- Needed: 200 a year, to hold a battery pack in the bay of a glass lifter that turns full circle and tilts flat.
- Datum: centre of the pack's base, on the bay floor; x across, y along, z up.
- Pack: 100 (x) x 140 (y) x 75 mm, 2.1 kg, shrink-wrapped; it mustn't be cut or crushed.
- Two foam pads, 25 x 25 x 3 mm, lie on the pack and work when pressed to 2 mm.
- Floor: M4 studs at x 0, y ±84.
- A frame tube runs beside the pack, 1.5 mm from its side and 63.5 mm high.
- The pack's leads leave one end at x 25, z 60.
- A cover closes the bay at z 91.

The pack weighs only 21 N but can pull in any direction, so the clamp has to hold it on all sides. One piece of 1.9 mm mild steel, cut by laser, folded and zinc-plated, does that.

A 25 mm strap goes over the pack lengthwise and down both ends, with 0.5 mm to spare, to feet on the two studs. Its underside is at z 77, which presses the foam to 2 mm. At 25 mm wide it passes beside the leads.

A cross strap reaches over the pack's sides and turns down in two ears, which stop it sliding sideways. The gap to the frame tube is thinner than an ear with its play. So the ears are only 14 mm deep and end at z 64.9, just above the tube, while still covering the top 10 mm of the pack.

The part in CadQuery (millimetres):

```python
"""Battery clamp."""

import cadquery as cq

SIDES = (1, -1)
SHEET = 1.9
BATTERY = (100, 140, 75)
CLAMP_WIDTH, CLAMP_FOOT, CLAMP_EAR, CLAMP_STUD = 25, 22, 14, 84
FOAM_FITTED = 2

half, high = BATTERY[1] / 2 + 0.5, BATTERY[2] + FOAM_FITTED
clamp = (
    cq.Workplane("YZ")
    .moveTo(0, high)
    .lineTo(half - SHEET, high)
    .tangentArcPoint((half, high - SHEET), relative=False)
    .lineTo(half, 2 * SHEET)
    .tangentArcPoint((half + 2 * SHEET, 0), relative=False)
    .lineTo(half + CLAMP_FOOT, 0)
    .lineTo(half + CLAMP_FOOT, SHEET)
    .lineTo(half + 2 * SHEET, SHEET)
    .tangentArcPoint((half + SHEET, 2 * SHEET), relative=False)
    .lineTo(half + SHEET, high - SHEET)
    .tangentArcPoint((half - SHEET, high + SHEET), relative=False)
    .lineTo(0, high + SHEET)
    .mirrorY()
    .extrude(CLAMP_WIDTH / 2, both=True)
)

reach = BATTERY[0] / 2 - SHEET + 0.5
ear_end = high + SHEET - CLAMP_EAR
ears = (
    cq.Workplane("XZ")
    .moveTo(0, high)
    .lineTo(reach, high)
    .tangentArcPoint((reach + SHEET, high - SHEET), relative=False)
    .lineTo(reach + SHEET, ear_end)
    .lineTo(reach + 2 * SHEET, ear_end)
    .lineTo(reach + 2 * SHEET, high - SHEET)
    .tangentArcPoint((reach, high + SHEET), relative=False)
    .lineTo(0, high + SHEET)
    .mirrorY()
    .extrude(CLAMP_WIDTH / 2, both=True)
)

stud_holes = (
    cq.Workplane("XY")
    .pushPoints([(0, s * CLAMP_STUD) for s in SIDES])
    .circle(5 / 2)
    .extrude(SHEET)
)

result = clamp.union(ears).cut(stud_holes)
```
